- Brings a belt pulley's turning to the gear inside a robot joint. Two joints use the same part: 600 a year.
- Datum: the end face of the gear's wave generator, outward positive.
- Wave generator: 34 mm across, a 16 mm centring hole, six M3 threads on a 27.5 mm circle.
- Ball bearing, 15 × 28 × 7 mm, from 10 to 17 mm. Its outer ring is held by the housing with a little end float; the inner ring turns with the belt load.
- Up to 10 mm the housing is bored 36 mm.
- Pulley: 14 mm bore, 19.5 long, starting at 20 mm, with a 5 × 5 × 16 key and a set screw. Belt centre at 34 mm.
- Torque 2.5 N m at peak, belt pull about 130 N plus tension, up to 6,000 rpm, reversing all day.

Most of this shaft follows from its speed: at 6,000 rpm pulley and gear must run true. It is turned from C45 in one piece with its flange, and the bearing seat is ground.

A 15.98 mm spigot centres it in the wave generator. The flange is 34 mm across and 4 thick, with six 3.4 mm holes. M3 heads end at 7 mm, 3 short of the bearing. Behind the flange the shaft is 18 mm, which makes the bearing's shoulder and passes inside the heads.

The bearing seat is 0.01 mm tight, because the inner ring turns under the load and would creep on a loose seat. Then comes 14 mm for the pulley, up to 40 mm. The 15 to 14 step is the pulley's stop. At the bearing's shoulder the seat has a relief groove, 2 mm wide and 0.2 deep, where the grinding wheel runs out. No wheel can cut a sharp corner, and the bearing clears a radius of only 0.3 mm. The turning tool may leave a radius of up to 0.4 in the groove's corner, as that rises only 0.2 above the seat. The bearing still sits on 5 of its 7 mm.

The keyway is 3 deep, from 20.5 to 36.5 mm. Taking 300 N at the belt, and only the 11 mm round left under the keyway, bending is 300 × 14 / 131 = 32 MPa. At the relief groove, where the shaft is 14.61 mm, it is at most 300 × 20.5 / 306 = 20 MPa, taken from the bearing's middle. Blackening holds a film of oil, which keeps rust off.

The model, in build123d:

```python
"""Input shaft."""

import math
from collections import namedtuple
from build123d import *

CENTRE = (0, 0)
PITCH = {3: 0.5, 4: 0.7, 5: 0.8, 6: 1, 8: 1.25, 10: 1, 12: 1}  # M10 and M12 are fine threads
CLEAR = {3: 3.4, 4: 4.5, 5: 5.5, 6: 6.6, 8: 9}
PLAY = 0.04
TIGHT = 0.02
KEY, KEY_LENGTH, KEY_SUNK, KEY_FROM = 5, 16, 3, 0.5  # DIN 6885 A on shafts of 14; it starts just inside the pulley's hub
Reducer = namedtuple("Reducer", "size od flange pcd screw body depth face out_d out_pcd out_n out_screw shaft bore in_d in_pcd tail grams")
CLOSED_25 = Reducer(25, 115, 9, 102, 4, 90, 27.5, 21, 76, 57, 12, 4, 34, 0, 16, 27.5, 0, (1380, 420, 200))  # driven through the middle of the output
Groove = namedtuple("Groove", "depth root tip flare")  # of a pulley: radii at the root and at the tooth's tip, degrees of each flank
HTD_5M = Groove(2.16, 1.56, 0.48, 7)
Belt = namedtuple("Belt", "kind pitch width teeth driver driven back land groove")
J2_BELT = Belt("HTD 5M", 5, 9, 72, 24, 24, 1.2, 0.57, HTD_5M)
Pulley = namedtuple("Pulley", "belt bore hub_d hub rim face screw screw_z flanges", defaults=((True, True),))
J2_PULLEY = Pulley(J2_BELT, 14, 28, 8, 1.2, 10.3, 4, 5.5)
BEARINGS = {"6810": (50, 65, 7), "6806": (30, 42, 7), "6902": (15, 28, 7), "688": (8, 16, 4), "685": (5, 11, 3)}  # bore, outside, width
STUB_FLANGE, STUB_BEARING, STUB_PULLEY, STUB_END = 4, 10, 20, 40  # from the wave generator's end face
GRIND_RELIEF = (2, 0.2)  # width and depth of the groove at the bearing's shoulder, where the grinding wheel runs out


def facing(at, out, x=(1, 0, 0)):
    """A place whose z points out of the work."""
    return Location(Plane(at, x, out))


def below(z, xy=CENTRE):
    return facing((*xy, z), (0, 0, -1))


def behind(x, yz=CENTRE):
    return facing((x, *yz), (1, 0, 0), (0, 1, 0))


def up(place, z):
    return place * Pos(0, 0, z)


def over(place):
    """The same place, seen from the other side."""
    return place * Rot(180, 0, 0)


def polar(r, angle):
    return r * math.cos(math.radians(angle)), r * math.sin(math.radians(angle))


def ring(place, pcd, count, start=0):
    return [place * Pos(*polar(pcd / 2, start + 360 * k / count)) for k in range(count)]


def pitch_r(belt, teeth):
    return teeth * belt.pitch / (2 * math.pi)


ORIGIN = Location()


def meeting(a, p, b, q):
    """The point that lies p from a and q from b, left of the way from a to b."""
    span, way = (b - a).length, (b - a).normalized()
    along = (p * p - q * q + span * span) / (2 * span)
    return a + way * along + Vector(-way.Y, way.X) * math.sqrt(p * p - along * along)


def chain(circles, inset=0.0):
    """The closed outline round a chain of circles, set in by inset."""
    ring = []
    for k, item in enumerate(circles):
        if isinstance(item, tuple):
            ring.append((Vector(item[:2]), item[2] - inset))
        else:
            a, b = (circles[k - 1], circles[(k + 1) % len(circles)])[:: 1 if item > 0 else -1]
            ring.append((meeting(Vector(a[:2]), item - a[2], Vector(b[:2]), item - b[2]), item - inset))
    heads = [math.atan2((b - a).Y, (b - a).X) + math.asin(round((p - q) / (b - a).length, 12)) for (a, p), (b, q) in zip(ring, ring[1:] + ring[:1])]
    touch = lambda k, head: ring[k][0] + Vector(math.sin(head), -math.cos(head)) * ring[k][1]
    edges = []
    for k, (_, r) in enumerate(ring):
        turn = (heads[k] - heads[k - 1]) % math.copysign(2 * math.pi, r)
        edges.append(Edge.make_three_point_arc(*(touch(k, heads[k - 1] + turn * f) for f in (0, 0.5, 1))))
        start, end = touch(k, heads[k]), touch((k + 1) % len(ring), heads[k])
        if (end - start).length > 0.001:
            edges.append(Edge.make_line(start, end))
    return Wire(edges)


def block(x0, x1, y0, y1, z0, z1):
    return Solid.make_box(abs(x1 - x0), abs(y1 - y0), abs(z1 - z0), Plane((min(x0, x1), min(y0, y1), min(z0, z1))))


def peg(place, d, z0, z1, taper=0.0):
    """A round of diameter d at z0 along a place's z, which narrows toward z1 by taper a side."""
    plane = Plane(up(place, z0) if z1 > z0 else over(up(place, z0)))
    length = abs(z1 - z0)
    return Solid.make_cone(d / 2, d / 2 - length * taper, length, plane) if taper else Solid.make_cylinder(d / 2, length, plane)


def spun(points):
    """A profile of (radius, z) turned about z."""
    return Solid.revolve(Face(Wire.make_polygon([(r, 0, z) for r, z in points])), 360, Axis.Z)


def bow(r, width, start, end):
    """The circles of a band with round ends, which curves about the origin from one angle to the other."""
    return [(*polar(r, start), width / 2), (0, 0, r + width / 2), (*polar(r, end), width / 2), (0, 0, width / 2 - r)]


def groove_side(belt, teeth):
    """One side of a pulley's groove on +x: its bottom, the two ends of the flank, the end of the tip's radius and the middle of the land."""
    (depth, root, tip, flare), r = belt.groove, pitch_r(belt, teeth) - belt.land
    along, across = Vector(polar(1, flare)), Vector(polar(1, flare + 90))
    foot = Vector(r - depth + root, 0) + across * root
    head = foot + along * (math.sqrt((r - tip) ** 2 - (foot.dot(across) + tip) ** 2) - foot.dot(along))
    return Vector(r - depth, 0), foot, head, (head + across * tip).normalized() * r, Vector(polar(r, 180 / teeth))


def toothed(belt, teeth):
    """The section of a pulley."""
    bottom, foot, head, crest, land = groove_side(belt, teeth)
    other, step = lambda p: Vector(p.X, -p.Y), 360 / teeth
    with BuildLine(mode=Mode.PRIVATE) as tooth:
        RadiusArc(other(crest), other(head), -belt.groove.tip)
        Line(other(head), other(foot))
        ThreePointArc(other(foot), bottom, foot)
        Line(foot, head)
        RadiusArc(head, crest, -belt.groove.tip)
        ThreePointArc(crest, land, other(crest).rotate(Axis.Z, step))
    return Face(Wire([edge.rotate(Axis.Z, k * step) for k in range(teeth) for edge in tooth.edges()]))


Cut = namedtuple("Cut", "kind name places d depth core", defaults=(0,))
LEAD_IN = 0.5
POINT = math.tan(math.radians(20))  # of a 140 degree drill


def drilled(name, places, d, depth):
    return Cut("drill", name, places, d, depth)


def slotted(name, places, length, width, depth):
    return Cut("slot", name, places, (length, width), depth)


def tap_drill(cut):
    """Diameter and depth of the hole under a thread."""
    return round(cut.d - PITCH[cut.d] + 0.01, 1), cut.depth + 3 * PITCH[cut.d]


def cutter(cut):
    """What a feature takes away, below z = 0."""
    if cut.kind in ("face", "flanks"):
        return block(-cut.d[0] / 2, cut.d[0] / 2, -cut.d[1] / 2, cut.d[1] / 2, 0, -cut.depth)
    if cut.kind == "teeth":
        return peg(ORIGIN, 2 * pitch_r(*cut.d) + 2, 0, -cut.depth) - Solid.extrude(toothed(*cut.d), (0, 0, -cut.depth))
    if cut.kind == "slot":
        end = (cut.d[0] - cut.d[1]) / 2
        return Solid.extrude(Face(chain([(-end, 0, cut.d[1] / 2), (end, 0, cut.d[1] / 2)])), (0, 0, -cut.depth))
    if cut.kind == "bow":
        return Solid.extrude(Face(chain(bow(*cut.d))), (0, 0, -cut.depth))
    r, z = cut.d / 2, -cut.depth
    if cut.kind == "spigot":
        return spun([(cut.core / 2 - LEAD_IN, 0), (r, 0), (r, z), (cut.core / 2, z), (cut.core / 2, -LEAD_IN)])
    if cut.kind == "seat":
        return spun([(0, 0), (r + LEAD_IN, 0), (r, -LEAD_IN), (r, z), (0, z)])
    if cut.kind == "tap":
        d, depth = tap_drill(cut)
        return spun([(0, 0), (r, 0), (r, z), (d / 2, z), (d / 2, -depth), (0, -depth - d / 2 * POINT)])
    return spun([(0, 0), (r, 0), (r, z), (0, z - r * POINT * (cut.kind == "drill"))])


def machine(cuts):
    """Cuts the features into the part that is being built."""
    for cut in cuts:
        tool = cutter(cut)
        add([tool.moved(place) for place in cut.places], mode=Mode.SUBTRACT)


def lathe_profile(outside, inside, edge=LEAD_IN, mouths=()):
    """The (radius, z) outline of a turned piece. Each side reads z, diameter, z, diameter ... z, with a pair of diameters for a cone.
    Square outer corners are chamfered, but for the ends of a bore whose mouths will be rounded."""
    ends = lambda d: d if isinstance(d, tuple) else (d, d)
    steps = lambda side: list(dict.fromkeys((d / 2, side[k + j]) for k in range(1, len(side), 2) for d, j in zip(ends(side[k]), (-1, 1))))
    sharp, points = [Vector(p) for p in steps(outside) + steps(inside)[::-1]], []
    for before, corner, after in zip(sharp[-1:] + sharp, sharp, sharp[1:] + sharp[:1]):
        a, b = corner - before, after - corner
        size = min(edge, 0.4 * a.length, 0.4 * b.length)
        broken = corner.X > (inside[1] / 2 if mouths else 0) and a.cross(b).Z > 0 and a.dot(b) == 0
        points += [corner - a.normalized() * size, corner + b.normalized() * size] if broken else [corner]
    return [(round(p.X, 3), round(p.Y, 3)) for p in points]


Turned = namedtuple("Turned", "outside inside cuts mouths", defaults=((),))


def input_shaft_plan():
    unit, (bore, _, width) = CLOSED_25, BEARINGS["6902"]
    seat, (relief, deep) = bore + TIGHT / 2, GRIND_RELIEF
    keyway = behind(J2_PULLEY.bore / 2, (0, STUB_PULLEY + KEY_FROM + KEY_LENGTH / 2)) * Rot(0, 0, 90)
    return Turned([-3, unit.in_d - PLAY / 2, 0, unit.shaft, STUB_FLANGE, bore + 3, STUB_BEARING, seat - 2 * deep, STUB_BEARING + relief, seat, STUB_PULLEY, J2_PULLEY.bore, STUB_END], [-3, 0, STUB_END], [
        drilled("screws into the wave generator", ring(below(0), unit.in_pcd, 6), CLEAR[3], STUB_FLANGE + 1),
        slotted("keyway DIN 6885", [keyway], KEY_LENGTH, KEY, KEY_SUNK)])


plan = input_shaft_plan()

with BuildPart() as piece:
    with BuildSketch(Plane.XZ) as profile:
        Polygon(*lathe_profile(plan.outside, plan.inside, mouths=plan.mouths), align=None)
        for radius, z in zip(plan.mouths, plan.inside[::2]):
            fillet(profile.vertices().sort_by_distance((plan.inside[1] / 2, z))[0], radius)
    revolve(axis=Axis.Z)
    machine(plan.cuts)

result = piece.part
```
